All lines from a control cabinet plug into this part, which closes a 300 × 132 mm opening in a sloping face, about 350 × 172 mm, at the rear of a robot's earthed iron foot, on a 1 mm rubber gasket; from the middle of that face, M5 threads lie at x = 0 and ±161 mm, y = ±75 mm. It carries a power connector for up to 230 V with a 34 × 84 mm body, a 43 × 114 mm flange and M4 screws at 32 × 103 mm, two round connectors and a push button with M20×1.5 threads, an air coupling with an M16×1.5 thread, and the cords of two dust caps. The fittings bring their own seals and are up to 28 mm across flats, plugs are pulled by hand in a dusty, splashed place, and the yearly need is 1,000.

Every fitting should go in from outside, with no nut to hold behind the panel. That needs threads in the sheet, so it is 4 mm S235: an M20×1.5 fitting gets 2.7 turns, and the M4 screws of the power connector hold as well.

The plate is 340 × 168 mm and laser-cut, then tapped, given its welded earth stud and painted. Its outer edge has a 0.5 mm chamfer, because hands meet it whenever a plug is pulled.

Paint and gasket part the panel from the foot, and a loose 230 V core could make it live. So an M4 stud, 10 mm long, is welded to the inner face at x = 30, y = 0, clear of all fittings, and a cap keeps paint off its thread and off a spot 12 mm across round it. The harness designer is asked for an earth lead from this stud to the foot's earth screw: 2.5 mm², 400 mm long, with a ring terminal at each end, and a toothed washer and nut for the stud. The way is about 250 mm, so the lead holds even while the panel is off. The panel is safe only with this lead on. A panel screw is no sure earth: it clamps on rubber, and its thread is set with locking compound.

The power connector takes a 36 × 86 mm cut-out at x = −68, with 1 mm round its body. One round connector and the button stand beside it at x = −128, 63 mm apart. The other connector and the air coupling lie at x = 128 and 84, 44 mm apart, which leaves room for a spanner. Each cord's M4 screw sits beside its connector. All fittings stay inside the 300 × 132 mm opening.

The part in CadQuery (millimetres):

```python
"""Connector panel."""

import math
import cadquery as cq

EDGE_BREAK = 0.5
PANEL_W = 340
PANEL_H = 168
PANEL_T = 4

PANEL_SCREWS = [(x * (PANEL_W / 2 - 9), y * (PANEL_H / 2 - 9)) for x in (-1, 0, 1) for y in (-1, 1)]
POWER_AT, SIGNAL_AT, USER_AT, AIR_AT, BUTTON_AT = (-68, 0), (128, -38), (-128, 38), (84, -38), (-128, -25)
POWER_SCREWS = [(x, y) for x in (-16, 16) for y in (-51.5, 51.5)]  # 103 x 32, of a size 16 B bulkhead housing
POWER_CUT_OUT = (36, 86, 3)
TETHERS = [(x + 22 * math.copysign(1, -x), y - 12) for x, y in (SIGNAL_AT, USER_AT)]  # screws for the dust caps' cords
EARTH_STUD_AT, EARTH_STUD_D, EARTH_STUD_L = (30, 0), 4, 10  # M4, for the earth lead; no paint on its thread or on a spot 12 across round it

panel = (
    cq.Workplane("XY")
    .rect(PANEL_W, PANEL_H)
    .extrude(PANEL_T)
    .edges("|Z")
    .fillet(5)
    .faces(">Z")
    .edges()
    .chamfer(EDGE_BREAK)
)

# cut-out for a size 16 B housing
width, height, radius = POWER_CUT_OUT
power_cut_out = (
    cq.Workplane("XY")
    .center(*POWER_AT)
    .rect(width, height)
    .extrude(PANEL_T)
    .edges("|Z")
    .fillet(radius)
)
panel = panel.cut(power_cut_out)

panel = (
    panel.faces(">Z")
    .workplane(origin=(0, 0, PANEL_T))
    .pushPoints(PANEL_SCREWS)
    .hole(5.5)
    .pushPoints([SIGNAL_AT, USER_AT, BUTTON_AT])
    .hole(20)
    .pushPoints([AIR_AT])
    .hole(16)
    .pushPoints([(POWER_AT[0] + x, y) for x, y in POWER_SCREWS] + TETHERS)
    .hole(4)
)

# welded to the inner face
earth_stud = cq.Workplane("XY").center(*EARTH_STUD_AT).circle(EARTH_STUD_D / 2).extrude(-EARTH_STUD_L)
panel = panel.union(earth_stud)

result = panel
```
